A toy launcher fires suction darts, and the dart itself is what cocks and latches it. This part is the dart's stiff shaft.

Positions are from the dart's tail when it is loaded.
- A catch plate, 1.6 mm thick, has its rear face at 2.6 mm. At rest its edge stands 1.25 mm from the dart's axis, on one side only. It moves 2 mm sideways to let go, and must snap over the tail as the dart is pushed in.
- The tail passes a 4.1 mm hole and a ring-shaped plunger with a 4.0 mm hole. The dart must push that ring's front face back to 13 mm, against 4.9 N.
- The barrel's bore is 5.4 mm, and its mouth is at 33 mm.
- A soft cup, 18 mm across and 13 mm long with a 6.4 mm sleeve, is moulded over the front end. It must not pull off.
- Complete dart: at least 57 mm long and at most 2 g.
- It gets trodden on, bent and lost, so three go with each toy: 300,000 a year.

Polypropylene suits a part that is bent and stepped on: it gives instead of snapping, and it is light. The shaft comes to about 0.8 g, which leaves more than 1 g for the cup.

The tail is 3.8 mm thick and passes the ring. At 13 mm it steps up to 5 mm, and this shoulder pushes the plunger. Behind a tapered nose that pushes the catch aside, a 2.4 mm neck starts at 2.6 mm and is 2.1 mm long, so the 1.6 mm plate drops in easily. Its square rear shoulder holds the spring's force, with 4.9 / 4.5 mm² = 1.1 MPa of tension in the neck. The plate bears on one side only, up to 1.9 mm off the axis, and so bends the neck too: 4.9 × 1.9 / 1.36 mm³ = 6.9 MPa. Together that is 8 MPa, still under a third of polypropylene's yield of about 30 MPa.

The 5 mm part ends at 47 mm, which makes the dart 60 mm long with its cup. From there a 3 mm head goes on into the cup, with a barb standing out 0.5 mm. The barb alone does not hold the cup: a toy's pull test can reach 90 N, which is 16 MPa on the barb's 5.5 mm² step, and the soft material stretches over it well before that. So the cup must be of a TPE grade that bonds to polypropylene as it is moulded on, and a pull test has still to show that it holds.

The mould parts along the axis, so neck and barb need no slides. The gate is on the head, where the cup hides it.

The part in build123d (millimetres):

```python
"""Dart shaft. From its tail at z = 0: the knob, the neck that the catch enters, the slim part that passes through plunger and spring, the shaft and its head."""

from build123d import *

DART_L = 60
DART_D = 5
DART_NOSE, DART_KNOB, DART_SLIM = 2.1, 2.6, 13  # from the tail: the end of its lead-in, of its knob, and of its slim part
DART_TAIL, DART_NECK, DART_HEAD = 3.8, 2.4, 3  # diameters
CUP_L = 13
GATE = 1.6


def turned(profile, at=(0, 0), way="z"):
    """A profile of (radius, height) revolved about an axis along z through at, or about x or y."""
    axis = Axis.Z if way == "z" else Axis.X if way == "x" else Axis.Y
    spot = {"z": lambda r, h: (r, 0, h), "x": lambda r, h: (h, r, 0), "y": lambda r, h: (r, h, 0)}[way]
    return Solid.revolve(Face(Wire.make_polygon([spot(r, h) for r, h in profile])), 360, axis).moved(Pos(*at))


def dart_head():
    """The barbed head that the cup is moulded over, from the shaft's shoulder."""
    r = DART_HEAD / 2
    return [(r, 0), (r, 4.5), (r + 0.5, 4.5), (r - 0.2, 7.5), (0, 7.5)]


r, knob, neck, end = DART_D / 2, DART_TAIL / 2, DART_NECK / 2, DART_L - CUP_L
with BuildPart() as shaft:
    add(turned([(0, 0), (0.6, 0), (1.1, 0.5), (knob, DART_NOSE), (knob, DART_KNOB), (neck, DART_KNOB), (neck, DART_KNOB + GATE + 0.5), (knob, DART_KNOB + GATE + 1.7), (knob, DART_SLIM), (r, DART_SLIM), (r, end),
                *((a, end + b) for a, b in dart_head())]))

result = shaft.part
```
